A robot's bin door turns on an upright shaft, driven by a toothed belt from below. Design the shaft.

Datum: the underside of the door's arm; depths are measured down from it.
- Arm: 4 mm thick, centre hole 12.2, four M4 screws on a 32 mm circle, coming from above.
- Two 6002 bearings (15 bore, 9 wide) lie together from 12 to 30. Their housing ends at 8, and nothing wider than 20 mm may touch the upper bearing.
- A loose sleeve fills 30 to 41.
- Pulley: bore 15, from 41 to 63, with a DIN 6885 key 5 × 5 × 16. It is held from below by a washer and an M5 screw.
- Torque 8 N m; belt pull about 170 N at 56.
- Quarter turns, 40,000 times. Spilt drinks may reach it.
- 1,500 a year.

Spills call for stainless steel, and grade 303 cuts freely, so the shaft is turned from bar.

- Its head is a flange 44 mm across and 7 mm thick, tapped for the four screws. A 12 mm spigot centres the arm. The flange's underside stays 1 mm above the housing.
- A 19 mm neck bears on the upper bearing's inner ring only.
- The bearing seat is ground to 15.005 mm for a light press fit. Below it the shaft is 14.97 mm, so bearings and pulley pass without force. A grinding wheel can't cut a sharp corner between seat and neck, and the bearing's ring clears a radius of 0.3 mm at most. The seat therefore has a relief groove against the neck, 2 mm wide and 0.3 mm deep, with a corner radius of 0.3 mm. It leaves 14.4 mm of steel, more than the keyway does.
- The shaft ends at 62.5, 0.5 mm short of the pulley. The screw therefore clamps pulley, sleeve and inner rings against the neck in one stack.
- The keyway leaves 12 mm of depth: 16 × 8,000 / (π × 12³) = 24 MPa in torsion. The belt's pull adds 170 × 26 N mm at the lower bearing, 13 MPa in bending. Both are low for this steel.

The part in CadQuery (millimetres):

```python
"""Door spindle. Its origin is the face that carries the door's arm."""

import cadquery as cq

END_THREAD = 15
PULLEY_TOP = 497
PULLEY_L = 22
SPINDLE_D = 15
BEARING_W = 9
BEARING_Z = 508
JOURNAL_D = SPINDLE_D + 0.005
PULLEY_SEAT = SPINDLE_D - 0.03
GROOVE_W, GROOVE_DEPTH = 2, 0.3  # relief for the grinding wheel; its corner radius equals its depth
ARM_Z = 538
ARM_T = 4
ARM_PCD = 32
SPINDLE_FLANGE = 44
SPINDLE_FLANGE_T = 7
SPINDLE_L = ARM_Z - PULLEY_TOP + PULLEY_L - 0.5
KEY_W, KEY_L, KEYWAY_Z = 5, 16, 486  # DIN 6885 A
CHAMFER = 0.5

step, shoulder = BEARING_Z - ARM_Z, BEARING_Z + 2 * BEARING_W - ARM_Z
groove = JOURNAL_D / 2 - GROOVE_DEPTH

part = (
    cq.Workplane("XZ")
    .moveTo(0, -SPINDLE_L)
    .lineTo(PULLEY_SEAT / 2 - CHAMFER, -SPINDLE_L)
    .lineTo(PULLEY_SEAT / 2, -SPINDLE_L + CHAMFER)
    .lineTo(PULLEY_SEAT / 2, step - 1)
    .lineTo(JOURNAL_D / 2, step)
    .lineTo(JOURNAL_D / 2, shoulder - GROOVE_W)
    .lineTo(groove, shoulder - GROOVE_W / 2)
    .lineTo(groove, shoulder - GROOVE_DEPTH)
    .tangentArcPoint((GROOVE_DEPTH, GROOVE_DEPTH), relative=True)
    .lineTo(9.5, shoulder)
    .lineTo(9.5, -SPINDLE_FLANGE_T)
    .lineTo(SPINDLE_FLANGE / 2 - CHAMFER, -SPINDLE_FLANGE_T)
    .lineTo(SPINDLE_FLANGE / 2, -SPINDLE_FLANGE_T + CHAMFER)
    .lineTo(SPINDLE_FLANGE / 2, -CHAMFER)
    .lineTo(SPINDLE_FLANGE / 2 - CHAMFER, 0)
    .lineTo(6, 0)
    .lineTo(6, ARM_T - CHAMFER)
    .lineTo(6 - CHAMFER, ARM_T)
    .lineTo(0, ARM_T)
    .close()
    .revolve(360, (0, 0), (0, 1))
)

# tapped holes stand at their major diameter
arm_screws = cq.Workplane("XY").polarArray(ARM_PCD / 2, 45, 360, 4).circle(4 / 2).extrude(-SPINDLE_FLANGE_T)

end = cq.Workplane("XY", origin=(0, 0, -SPINDLE_L))
end_thread = end.circle(5 / 2).extrude(END_THREAD)
end_drill = end.circle(4.2 / 2).extrude(END_THREAD + 3)

keyway = (
    cq.Workplane("YZ", origin=(SPINDLE_D / 2 - 3, 0, KEYWAY_Z - ARM_Z))
    .slot2D(KEY_L, KEY_W, 90)
    .extrude(KEY_W)
)

result = part.cut(arm_screws).cut(end_thread).cut(end_drill).cut(keyway)
```
